The deck closes a robot vacuum under its lift-off cover and forms its visible sides; V-0 plastic is required; yearly need 200,000. From the body's centre at floor level (x left, y rear, z up), chassis props end at z 69, the cover rests at z 72, and the sides run down to z 16.5 between bumper (y 2, moving 4 back) and rear wall (y 96), within radius 180; 2.9 mm screws rise through chassis seats at z 56.5, at (±99.8, −119.5), (±82, −63), (±116, 66) and (±66, 151.5). It must admit the bin (x ±100.5, y 21.2 to 81.4), an 18.8 × 24.6 button at (0, −134.5), and a turret at (0, −65) sliding 1.6 rearward on 4.4 mm pegs at (39.8, −72), (−13.8, −27) and (−26, −95.9), clear wheel hoods 69.5 high at (±120, 7), and meet the cover's 6 × 3 magnets, in 9 mm bosses, at z 70, (±112, −84) and (±128, 52). It also closes two air ducts, which hang under it on 2.2 mm screws at z 62, (±22, 145), (56, 118.5) and (122, 88), and carries the turret's return spring and switch. It must let through the power switch's 4 mm square knob, which slides 2.5 to the right from (62, −104), and clear the lidar's pulley, 11 mm across and 69.2 high at (−42.3, −33.1).

The props and the cover fix a 3 mm plate. I mould it in V-0 PC-ABS in one piece with both sides, so that no joint shows between them. The sides lean in by 1 degree from radius 179, and two slides form their outer faces.

Eight bosses reach down to the chassis, so every screw goes in from below and none shows from above. Ribs 8 mm deep stiffen the rear of the plate.

The cover's magnet bosses stand in slots 9.4 mm wide with 2 mm of extra length. The slots aim at the button, so the cover stays centred there while the slots take up the scatter of two large mouldings. The deck's own magnets sit below, with their faces at z 70.

Three short slots guide the turret's pegs, and their ends stop its 1.6 mm travel. Over the wheel hoods the underside is relieved by 0.7 mm, to z 69.7. That leaves 0.2 mm of air and 2.3 mm of plate, or 1.6 mm in a small dish there.

The model, in CadQuery:

```python
"""Deck."""

from math import atan2, cos, degrees, radians, sin, sqrt, tan
import cadquery as cq

SIDES = (1, -1)  # left, right


def polar(r, bearing):
    return r * sin(radians(bearing)), -r * cos(radians(bearing))


def step(start, length, angle):
    return start[0] + length * cos(radians(angle)), start[1] + length * sin(radians(angle))


def both(*spots):
    return [(s * x, y) for s in SIDES for x, y in spots]


DRAFT = 0.6  # least draft of walls, ribs and bosses
WALL = 3
RIB = 2.4
LEAD_IN = 0.3
COVE = WALL / 2
ROOT = WALL / 4
GATE_DISH = 0.7
BIG, SMALL, TINY = 2.9, 2.2, 2  # thread-forming screws, the first two ISO 7049
PILOT = {BIG: 2.3, SMALL: 1.75, TINY: 1.6}
BOSS = {BIG: 6.4, SMALL: 5, TINY: 4.4}
FLOOR_Z = 16.5
FLOOR_TOP = FLOOR_Z + WALL
FRONT_R = 168
DECK_TOP, DECK_R = 72, 159
DECK_Z = DECK_TOP - WALL
FLANK_R, FLANK_LEAN, FLANK_Y, FLANK_END = 179, 1, 9, 122.5
REAR_R, REAR_LEAN, REAR_WALL = 174, 3.8, 2.4
MAGNETS, MAGNET_D, MAGNET_H, MAGNET_Z = both((112, -84), (128, 52)), 6, 3, 70
MAGNET_SLOT = 2  # the cover's bosses stand in slots that aim at the button, and take up the scatter of both mouldings
BUTTON_Y = -134.5
BUTTON_R = 9.4
BUTTON_STRAIGHT = 5.8
DECK_SCREWS, DECK_SEAT_Z = both((99.8, -119.5), (82, -63), (116, 66), (66, 151.5)), 56.5
HATCH_AT = 143
LEVER_SEAT_Y = 15
LEVER_SPRING_D = 5
SWITCH_H = 6.5
SWITCH_T = 5.8
SWITCH_HOLES = 6.5
LEAF_PIVOT = (-5.4, SWITCH_H)
TURRET_Y = -65
RING_R = 43.2
BAND_R = 37.3
BAND_WALL = 1.6
RING_SCREWS, RING_BOSS_D = [polar(40.4, a) for a in (80, 200, 320)], 4.4
TURRET_TRAVEL = 1.6
TURRET_FINGER = polar(40.4, 160)
TURRET_FINGER_D = 3.4
LEAF_HELD, LEAF_LEVER, TURRET_SPRING_Z, TURRET_SWITCH_Z = 12, 9, 69.3, 63.6
CHANNEL = (-3.5, 3.5, 35.7, 40.2)
BELT_SPAN = 53
BELT_ANGLE = 143
LIDAR_MOTOR_AT = step((0, 0), BELT_SPAN, BELT_ANGLE)
AXLE_Y = 7
TYRE_R = 33
TYRE_STRETCH = 0.7
WELL_X0 = 106.7
WELL_X1 = 133
HOOD_WALL = 1.8
DRUM_R = TYRE_R + TYRE_STRETCH + 1  # inside the hood; the tyre grows as it is stretched on to its rim
BIN = (-95, 97.5, 22.2, 79.9, 2.6)
BIN_WELL = (-100.5, 100.5, 21.2, 81.4)
FILTER_SEAT = (-58, 58, 21.5, 75)
HOOD_GATE = (WELL_X1 - 6, AXLE_Y)
EMPTY_GATE = polar(168, HATCH_AT)
DUCT_SEAT_Z = 62
INLET_SCREWS = both((22, 145))
EXHAUST_SCREWS = [(56, 118.5), (122, 88)]
POWER_AT = (62, -104)


def rect(x0, x1, y0, y1):
    return [(x0, y0), (x1, y0), (x1, y1), (x0, y1)]


def mirrored(shape, side):
    return shape if side > 0 else [(-x, y) for x, y in reversed(shape)]


def prism(shape, z0, z1, draft=DRAFT):
    """Extrudes a polygon from z0 to z1; the draft narrows it toward z1."""
    return cq.Workplane("XY", origin=(0, 0, z0)).polyline(shape).close().extrude(z1 - z0, taper=draft)


def turned(profile, spots=((0, 0),)):
    """Revolves a profile of (r, z) about z at each spot."""
    solid = cq.Workplane("YZ").polyline(profile).close().revolve(360, (0, 0, 0), (0, 1, 0)).val()
    return cq.Workplane("XY").pushPoints(list(spots)).eachpoint(lambda at: solid.moved(at))


def post(d, z0, z1, spots=((0, 0),), draft=DRAFT):
    """A round boss or core, d across at z0."""
    return turned([(0, z0), (d / 2, z0), (d / 2 - abs(z1 - z0) * tan(radians(draft)), z1), (0, z1)], spots)


def seat(d, mouth, end, spots):
    """A bore with a lead-in at its mouth."""
    way = 1 if end > mouth else -1
    return turned([(0, mouth), (d / 2 + LEAD_IN, mouth), (d / 2, mouth + way * LEAD_IN), (d / 2, end), (0, end)], spots)


def gate_dish(z, way, spots):
    """A dish in the face opposite a neighbour's sprue, so that its vestige stands free."""
    return post(10, z, z + way * GATE_DISH, spots, 60)


def slot(at, length, d, angle, z0, z1, draft=0):
    """A slot round a spot, with its ends' centres this far apart."""
    return cq.Workplane("XY", origin=(*at, z0)).slot2D(length + d, d, angle).extrude(z1 - z0, taper=draft)


def pocket(x0, x1, y0, y1, r, height, draft=0):
    """A core with round corners, up from the underside of the deck."""
    shape = cq.Sketch().rect(x1 - x0, y1 - y0).vertices().fillet(r)
    return (cq.Workplane("XY", origin=((x0 + x1) / 2, (y0 + y1) / 2, DECK_Z))
            .placeSketch(shape).extrude(height, taper=draft))


def rib(a, b):
    """A straight rib under the deck, from one point to another along x or y."""
    return (cq.Workplane("XY", origin=((a[0] + b[0]) / 2, (a[1] + b[1]) / 2, DECK_Z))
            .rect(abs(b[0] - a[0]) or RIB, abs(b[1] - a[1]) or RIB).extrude(-8, taper=DRAFT))


def paired(*lines):
    return [[(s * x, y) for x, y in line] for s in SIDES for line in lines]


def rear_r(z):
    return REAR_R + (z - FLOOR_TOP) * tan(radians(REAR_LEAN))


TURRET = [(0, TURRET_Y)]
SWITCH_PEG, SWITCH_SCREW = both((SWITCH_HOLES / 2, 1.6))
LEAF_TOUCH = step(step(TURRET_FINGER, TURRET_FINGER_D / 2 + 0.6, 90 + LEAF_HELD), LEAF_LEVER, LEAF_HELD)
TONGUE_Y, LEVER_SPRING = TURRET_Y + RING_R, (LEVER_SPRING_D, 0.5, LEVER_SEAT_Y - 2)
TROUGH, TROUGH_Z = (-2.8, 2.8, TONGUE_Y - 3, TONGUE_Y + LEVER_SPRING[2] + 0.04), TURRET_SPRING_Z - LEVER_SPRING_D / 2 - 0.1


def switch_spot(x, y):
    """A place on the turret's switch, which is turned half round."""
    return LEAF_TOUCH[0] + LEAF_PIVOT[0] - x, TURRET_Y + LEAF_TOUCH[1] + LEAF_PIVOT[1] - y


def at_turret(spots):
    return [(x, y + TURRET_Y) for x, y in spots]


top_r = FLANK_R - (DECK_TOP - FLOOR_Z) * tan(radians(FLANK_LEAN))
zone = [(140, FLANK_Y), (FLANK_R - 4.5, FLANK_Y), (200, FLANK_Y + 22), polar(210, FLANK_END), polar(150, FLANK_END)]

# The plate, wider behind the front ends of the flanks
edge_r = rear_r(DECK_Z) - REAR_WALL - 0.2
edge_y = FLANK_Y + WALL
edge_x, front_x = sqrt(edge_r ** 2 - edge_y ** 2), sqrt(DECK_R ** 2 - edge_y ** 2)
deck = (
    cq.Workplane("XY", origin=(0, 0, DECK_Z))
    .moveTo(edge_x, edge_y)
    .threePointArc((0, edge_r), (-edge_x, edge_y))
    .lineTo(-front_x, edge_y)
    .threePointArc((0, -DECK_R), (front_x, edge_y))
    .close()
    .extrude(WALL)
)

for side in SIDES:  # flank, with a return at each end
    ends = mirrored(zone, side)
    flank = (
        turned([(FRONT_R + 1.2, FLOOR_Z), (FLANK_R, FLOOR_Z), (top_r, DECK_TOP), (DECK_R - 2, DECK_TOP), (DECK_R - 2, DECK_Z),
                (FRONT_R + 0.6, DECK_Z)])
        .edges(cq.selectors.RadiusNthSelector(-1))
        .fillet(0.8)
        .intersect(prism(ends, DECK_TOP, FLOOR_Z))
    )
    inside = (
        cq.Workplane("XY", origin=(0, 0, FLOOR_Z))
        .polyline(ends).close()
        .offset2D(-WALL, "intersection")
        .extrude(DECK_Z - FLOOR_Z, taper=DRAFT)
    )
    flank = flank.cut(post(2 * (FLANK_R - WALL), FLOOR_Z, DECK_Z, draft=FLANK_LEAN).intersect(inside))
    # the rear return stands on the chassis
    chassis = (
        cq.Workplane("XY", origin=(0, 0, FLOOR_Z))
        .circle(FLANK_R - WALL + 0.1)
        .extrude(WALL)
        .intersect(prism(rect(-200, 200, 60, 200), FLOOR_Z, FLOOR_TOP, 0))
    )
    deck = deck.union(flank.cut(chassis))

lines = paired(((104, 76), (152, 76)), ((138, 42), (138, 82)), ((36, 151.5), (58, 151.5)))
lines += [((-44, y), (end, y)) for y, end in ((104, -134), (118, -120), (132, -105))]
lines += [((x, 86), (x, end)) for x, end in ((-54, 146), (-80, 146), (-108, 128))]
for a, b in lines:
    deck = deck.union(rib(a, b))

deck = deck.union(post(BOSS[SMALL], DECK_Z, DUCT_SEAT_Z, INLET_SCREWS + EXHAUST_SCREWS))
deck = deck.cut(seat(PILOT[SMALL], DUCT_SEAT_Z, DECK_Z, INLET_SCREWS + EXHAUST_SCREWS))
slots = [(at, degrees(atan2(BUTTON_Y - at[1], -at[0]))) for at in MAGNETS]
slot_d = MAGNET_D + 3.4
for at, aim in slots:
    deck = deck.union(slot(at, MAGNET_SLOT, slot_d + 1.6, aim, DECK_Z, MAGNET_Z - MAGNET_H - 1.5, DRAFT))
deck = deck.union(post(BOSS[BIG], DECK_Z, DECK_SEAT_Z, [at for at in DECK_SCREWS if at[1] > -100]))

# Coves where the flanks meet their returns
corners = [deck.edges(cq.selectors.NearestToPointSelector((x, y, 44))).val() for x, y in both((175, 13.8), (149.8, 91.5))]
deck = deck.newObject(corners).fillet(COVE)


def is_root(edge):
    """Whether an edge is an inside corner at the underside of the deck, and not a part of its rim."""
    if edge.Length() <= 4 or any(abs(edge.positionAt(u).z - DECK_Z) > 0.005 for u in (0, 0.5, 1)):
        return False
    if edge.geomType() == "CIRCLE":
        return all(abs(edge.radius() - r) > 0.1 for r in (DECK_R, edge_r))
    return not (edge.geomType() == "LINE" and edge.Center().y < FLANK_Y + 1)


deck = deck.edges().filter(is_root).fillet(ROOT)

deck = deck.union(post(BOSS[BIG], DECK_Z, DECK_SEAT_Z, [at for at in DECK_SCREWS if at[1] < -100]))  # flush with the edge
deck = deck.cut(seat(PILOT[BIG], DECK_SEAT_Z, DECK_Z, DECK_SCREWS))
flare = (DECK_TOP - MAGNET_Z) * tan(radians(10))
for at, aim in slots:
    deck = deck.cut(slot(at, MAGNET_SLOT, slot_d + 2 * flare, aim, DECK_TOP, MAGNET_Z, 10))
deck = deck.cut(seat(MAGNET_D + 0.05, MAGNET_Z, MAGNET_Z - MAGNET_H, MAGNETS))
deck = deck.cut(pocket(*BIN_WELL, 2, WALL))
flare = WALL * tan(radians(20))
deck = deck.cut(prism(rect(FILTER_SEAT[0] - flare, FILTER_SEAT[1] + flare, BIN[3] - flare, BIN_WELL[3] + 1 + flare),
                      DECK_TOP, DECK_Z, 20))  # lets the filter's gasket by
deck = deck.cut(post(2 * (BAND_R - BAND_WALL - 0.5), DECK_Z, DECK_TOP, TURRET, 0))

# The turret's slots, the trough of its spring, the way of its lead and the seat of its switch
play = 0.1
for x, y in at_turret(RING_SCREWS):
    deck = deck.cut(slot((x, y + TURRET_TRAVEL / 2), TURRET_TRAVEL - 2 * play, RING_BOSS_D + 2 * play, 90, DECK_Z, DECK_TOP))
for x, y in at_turret([TURRET_FINGER]):
    deck = deck.cut(slot((x, y + TURRET_TRAVEL / 2), TURRET_TRAVEL, TURRET_FINGER_D + 1, 90, DECK_Z, DECK_TOP))
deck = deck.union(prism(rect(TROUGH[0] - 1.8, TROUGH[1] + 1.8, TONGUE_Y + TURRET_TRAVEL + 0.6, TROUGH[3] + 2),
                        DECK_Z, TURRET_SPRING_Z - 4.4))
deck = deck.cut(prism(rect(*TROUGH), DECK_TOP, TROUGH_Z))
deck = deck.cut(prism(rect(CHANNEL[0] - 0.5, CHANNEL[1] + 0.5, TURRET_Y + 30, TURRET_Y + CHANNEL[3] + TURRET_TRAVEL),
                      DECK_Z, DECK_TOP, 0))
peg, screw, under = [switch_spot(*SWITCH_PEG)], [switch_spot(*SWITCH_SCREW)], TURRET_SWITCH_Z + SWITCH_T / 2
deck = deck.union(post(BOSS[TINY], DECK_Z, under, peg + screw))
deck = deck.union(post(TINY - 0.05, under, under - 3, peg, 0))
deck = deck.cut(seat(PILOT[TINY], under, under + 4.8, screw))
deck = deck.cut(post(14, DECK_Z, DECK_Z + 1, at_turret([LIDAR_MOTOR_AT]), 0))  # clears the pulley

over_drum = TYRE_R + DRUM_R + HOOD_WALL + 0.2
for x0, x1 in ((WELL_X0 - 3, WELL_X1 + 3), (-WELL_X1 - 3, -WELL_X0 + 3)):
    deck = deck.cut(pocket(x0, x1, AXLE_Y - 9, AXLE_Y + 9, 2, over_drum - DECK_Z, 45))  # clears the wheel hoods
deck = deck.cut(gate_dish(over_drum, 1, both(HOOD_GATE)))
deck = deck.cut(gate_dish(DECK_Z, 1, [EMPTY_GATE]))
deck = deck.cut(slot((0, BUTTON_Y), BUTTON_STRAIGHT, 2 * (BUTTON_R + 0.25), 90, DECK_Z, DECK_TOP))
deck = deck.cut(pocket(POWER_AT[0] - 6, POWER_AT[0] + 6, POWER_AT[1] - 3, POWER_AT[1] + 3, 1, WALL))

result = deck
```
